This diagonal stiffens the lower bay of a welded prop that carries a conveyor boom on its wheels. Measure heights from the wheel axle and widths from the prop's centreline. The diagonal's middle line meets the right leg's inner face 278 mm up and 609 mm out, and the left leg's inner face 742 mm up and 518 mm out. Both legs are 50 mm square tube and lean inward by 11.2°. A second diagonal crosses in the same plane at the centreline, 529 mm up; it will be made in two halves that butt on yours. Allow for a sideways push of 1 kN at the prop's top when a wheel drops into a rut. Outdoor use, 300 a year.

Two diagonals in one plane can't both run through. This one stays whole, so the load has one unbroken path, and its flat sides give the other's halves a face to butt on. That calls for square tube: 40 × 40 × 2.5 in S235, narrow enough to leave a weld ledge on the 50 mm legs.

A 1 kN side push loads it with 1 / cos 22.4° = 1.1 kN, about 3 MPa. Buckling is no concern either, as the crossing holds it near the middle. The section is set by easy welding and by stiffness in handling.

It is sawn from stock, 1,219 mm long on the middle line. It climbs at 22.4° between leaning legs, so the two ends differ: the lower right one is mitred 33.6° and the upper left one 11.2°. Both then lie flat on their legs.

The part in OpenSCAD (millimetres):

```openscad
// Lower brace, drawn along y: the middle of its lower right end is the origin, and its upper side faces +x.

$fn = 96;

BAR = 40;
BAR_T = 2.5;
SLEEVE_L = 64;
LEG = 50;
LOW_AXLE_X = 625;
UPRIGHT_L = 1500;
UPRIGHT_TOP_X = 402;
UPRIGHT_AXLE_X = LOW_AXLE_X + SLEEVE_L + 1;
UPRIGHT_BAR_US = [230, 790];
BRACE_GAP = 48;
HEAD_BELOW = 45;

function heading(start, end) = atan2(end[1] - start[1], end[0] - start[0]);

module rounded_rectangle(width, height, radius) {
    offset(r = radius)
        square([width - 2 * radius, height - 2 * radius], center = true);
}

module tube_section(width, height, wall) {
    difference() {
        rounded_rectangle(width, height, 2 * wall);
        rounded_rectangle(width - 2 * wall, height - 2 * wall, wall);
    }
}

// A box tube along y, as long as from start to end and mitred to lines of those headings.
module member(start, end, start_cut, end_cut, size = BAR, height = BAR, wall = BAR_T) {
    length = norm(end - start);
    turn = heading(start, end) - 90;
    first = size * tan(start_cut - turn);
    last = size * tan(end_cut - turn);
    intersection() {
        translate([0, length + 2 * size, 0])
            rotate([90, 0, 0])
                linear_extrude(length + 4 * size)
                    tube_section(size, height, wall);
        linear_extrude(2 * size, center = true)
            polygon([[-size, -first], [size, first], [size, length + last], [-size, length - last]]);
    }
}

UPRIGHT_LEG = [[UPRIGHT_AXLE_X, 0], [UPRIGHT_TOP_X, UPRIGHT_L - HEAD_BELOW]];

// The point at u on a leg's inner face.
function on_leg(leg, u, side = 1, inset = LEG / 2) =
    [side * (leg[0][0] + (leg[1][0] - leg[0][0]) * u / leg[1][1] - inset / sin(heading(leg[0], leg[1]))), u];

leg_heading = heading(UPRIGHT_LEG[0], UPRIGHT_LEG[1]);

member(
    on_leg(UPRIGHT_LEG, UPRIGHT_BAR_US[0] + BRACE_GAP),
    on_leg(UPRIGHT_LEG, UPRIGHT_BAR_US[1] - BRACE_GAP, -1),
    leg_heading,
    180 - leg_heading
);
```
